This part joins two air cylinders, set in a V, to a robot's 30 mm square post (four M5 screws on a 20 mm square), and guides needles to its contact face.

Datum: middle of the contact face. Each side slopes up at 30°; the second is the first turned half a turn about the vertical. Positions (right seen from outside, above the slope line), mm:

- Cylinder face: 23.5 out. Its spigot, 17.94 x 9.5, at (0, 13), takes air at its centre.
- Second air hole: 1.7, at (0, 24.5).
- M3 screws: (±10, 21.5), 5.5 deep. Dowel, 2 mm: (11, 7.5), 3 deep.
- Needles, 2 mm: (-5.6, 3.4 and 12.4, -4.6) and (-10.3, -1.3 and 7.7, 1.4).

Two M5 air fittings enter from behind. A 17.35 mm badge sits in front. Limits: contact patch 35 mm square, height 60 mm. Proof pressure 8 bar; 104 N a side; 500 a year.

The needles must line up with the cylinders, so each sloping seat is milled in one setting with its guides, spigot pocket, air holes and dowel hole. I mill 6061 bar and hard anodise it, which gives the guides a wear surface. At 500 a year a casting die would save little, since all these features need cutting anyway.

The guides are reamed to 2.1 mm. The upper ones start at 2.5 mm for their first 4 mm. Where opposing upper guides cross, they are 2.6 mm apart, which leaves a 0.5 mm web.

The pocket is 9.6 mm deep for a 9.5 mm spigot, so the cylinder lies on its seat. Recesses round both air holes take O-rings. The rear ports, 15 and 30 mm up, each meet one pair of galleries.

The contact face is 30 x 29 mm, the height 50 mm. The mounting threads are blind and 8 mm deep, because the neck slopes away beneath them.

The part in CadQuery (millimetres):

```python
"""Body."""

import math
import cadquery as cq

ANGLE = 30  # needles to the contact face
SIN, COS = math.sin(math.radians(ANGLE)), math.cos(math.radians(ANGLE))
EDGE = 0.5  # chamfer on outside edges
MOUTH, SMALL_EDGE = 0.3, 0.2  # chamfers at holes and on small edges
DRILL_POINT = 140
M3 = 3
M3_CORE = 2.5
M5, M5_CORE = 5, 4.2
RUN_OUT = 1  # tap drill beyond an M3 thread
DOWEL_D = 2
DOWEL_DRILL = 1.9
DOWEL_REAMED, DOWEL_DRILLED = 3.4, 4  # depths
CORD = 1.5
GLAND_DEPTH = 1.2
NEEDLE_PITCH, NEEDLES_IN_ROW = 9, 3
LOW_ROW, HIGH_ROW = (3.4, -4.6), (-1.3, 1.4)  # the middle needle of each row
LOW_NEEDLES, HIGH_NEEDLES = ([(x + (k - 1) * NEEDLE_PITCH, y) for k in range(NEEDLES_IN_ROW)] for x, y in (LOW_ROW, HIGH_ROW))
GUIDE_D = 2.1  # reamed
LEAD_IN_D, LEAD_IN_L = 2.5, 4  # the long guide holes start wider
FACE, HEIGHT = 30, 50
SEAT, NECK = 23.5, 28  # z of the cylinder's seat, y of the neck's underside
FLANK = -FACE / 2 * SIN  # y of the lower flank
MOUNT_SQUARE, MOUNT_THREAD, MOUNT_DEPTH = 20, 8, 9.5
CAP_AT = 25
CAP_D = 17.5
RECESS_CHAMFER = 0.75
RECESS_DEPTH = 2.5
FRONT_HOLES = [(-10, 17), (10, 17)]
FRONT_THREAD, FRONT_RUN_OUT = 4.5, 0.75  # they end short of the pilots' pockets
PORTS = {"withdraw": 15, "extend": 30}  # heights of the two M5 air ports in the rear face, a spanner's swing apart
PORT_THREAD, PORT_DEPTH = 6.5, 17
PILOT_POCKET = 18
PILOT_L = 9.5
PILOT_GAP = 0.1
PILOT_DEPTH = PILOT_L + PILOT_GAP
GALLERY_D, GALLERY_L = 2.5, 16  # from the seat, through the pocket's floor to the withdraw port
PILOT_RING_BORE, PILOT_RING_DEPTH = 3, GLAND_DEPTH - PILOT_GAP  # its O-ring, under the pilot's end
PILOT_RING_D = PILOT_RING_BORE + 2 * CORD
FEED_D, FEED_L = 1.7, 7.5  # from the seat to the extend port
TRANSFER_BORE, TRANSFER_CORD, TRANSFER_DEPTH = 1.5, 1, 0.8  # its O-ring, with 0.95 of the barrel's face outside it
TRANSFER_D = TRANSFER_BORE + 2 * TRANSFER_CORD
SEAT_THREAD = 6.5
AXIS = 13  # y of the piston rod
BARREL_SCREWS = [(-10, 21.5), (10, 21.5)]
BARREL_DOWEL = (11, 7.5)  # clocks the barrel about its pilot
PASSAGE = 24.5
SIDES = {"right": cq.Plane((0, 0, 0), (0, 1, 0), (COS, 0, SIN)), "left": cq.Plane((0, 0, 0), (0, -1, 0), (-COS, 0, SIN))}


def point_length(d):
    return d / 2 / math.tan(math.radians(DRILL_POINT / 2))


def turned(*outline):
    """The solid of a half section, given as (radius, z)."""
    return cq.Workplane("XZ").polyline(outline).close().revolve(360, (0, 0, 0), (0, 1, 0))


def hole(*steps, mouth=MOUTH, pointed=True):
    """A hole down from z = 0 in steps of (diameter, depth), with a chamfer at its mouth and the drill's point at its end."""
    radius = steps[0][0] / 2
    outline, top = [(0, 0), *([(radius + mouth, 0)] if mouth else [])], mouth
    for d, depth in steps:
        outline += [(d / 2, -top), (d / 2, -depth)]
        top = depth
    return turned(*outline, (0, -top - pointed * point_length(steps[-1][0])))


def tapped_m3(depth, run_out=RUN_OUT):
    return hole((M3, depth), (M3_CORE, depth + run_out))


def dowel_hole(d):
    return hole((d, DOWEL_REAMED), (DOWEL_DRILL, DOWEL_DRILLED))


def at_each(places, tool):
    """The tool at each point of a workplane."""
    return places.eachpoint(lambda place: tool.val().moved(place), True)


def body_outline(seat=SEAT, neck=NECK):
    """Corners of the front face as (x, z), anticlockwise from the contact face."""
    shoulder, corner = ((seat * COS - y * SIN, seat * SIN + y * COS) for y in (FLANK, neck))
    half = [(FACE / 2, 0), shoulder, corner, (FACE / 2, (neck - FLANK) / COS), (FACE / 2, HEIGHT)]
    return half + [(-x, z) for x, z in reversed(half)]


body = (
    cq.Workplane("XZ")
    .polyline(body_outline())
    .close()
    .extrude(FACE / 2, both=True)
    .faces("|Y")
    .edges()
    .chamfer(EDGE)
)

# front: the cap's recess and two M3 holes
front = cq.Workplane("XZ", origin=(0, -FACE / 2, 0))
body = body.cut(at_each(front.pushPoints([(0, CAP_AT)]), hole((CAP_D, RECESS_DEPTH), mouth=RECESS_CHAMFER, pointed=False)))
body = body.cut(at_each(front.pushPoints(FRONT_HOLES), tapped_m3(FRONT_THREAD, FRONT_RUN_OUT)))

# rear: air ports for M5 fittings with a flat sealing ring
rear = cq.Workplane(cq.Plane((0, FACE / 2, 0), (-1, 0, 0), (0, 1, 0)))
body = body.cut(at_each(rear.pushPoints([(0, z) for z in PORTS.values()]), hole((M5, PORT_THREAD), (M5_CORE, PORT_DEPTH))))

# top: mounting threads, M5 on a square
top_face = cq.Workplane("XY", origin=(0, 0, HEIGHT))
body = body.cut(at_each(top_face.rarray(MOUNT_SQUARE, MOUNT_SQUARE, 2, 2), hole((M5, MOUNT_THREAD), (M5_CORE, MOUNT_DEPTH))))

# seats: needle guides, the pilot's pocket, air galleries, the barrel's screws and dowel
for side in SIDES.values():
    seat_face = cq.Workplane(side).workplane(offset=SEAT)
    for points, tool in [
        (LOW_NEEDLES, hole((GUIDE_D, FACE))),
        (HIGH_NEEDLES, hole((GUIDE_D, FACE))),
        (HIGH_NEEDLES, hole((LEAD_IN_D, LEAD_IN_L), mouth=0)),
        (
            [(0, AXIS)],
            hole((PILOT_POCKET, PILOT_DEPTH), (PILOT_RING_D, PILOT_DEPTH + PILOT_RING_DEPTH), (GALLERY_D, GALLERY_L), mouth=SMALL_EDGE),
        ),
        ([(0, PASSAGE)], hole((TRANSFER_D, TRANSFER_DEPTH), (FEED_D, FEED_L), mouth=0)),
        (BARREL_SCREWS, tapped_m3(SEAT_THREAD)),
        ([BARREL_DOWEL], dowel_hole(DOWEL_D)),
    ]:
        body = body.cut(at_each(seat_face.pushPoints(points), tool))

result = body
```
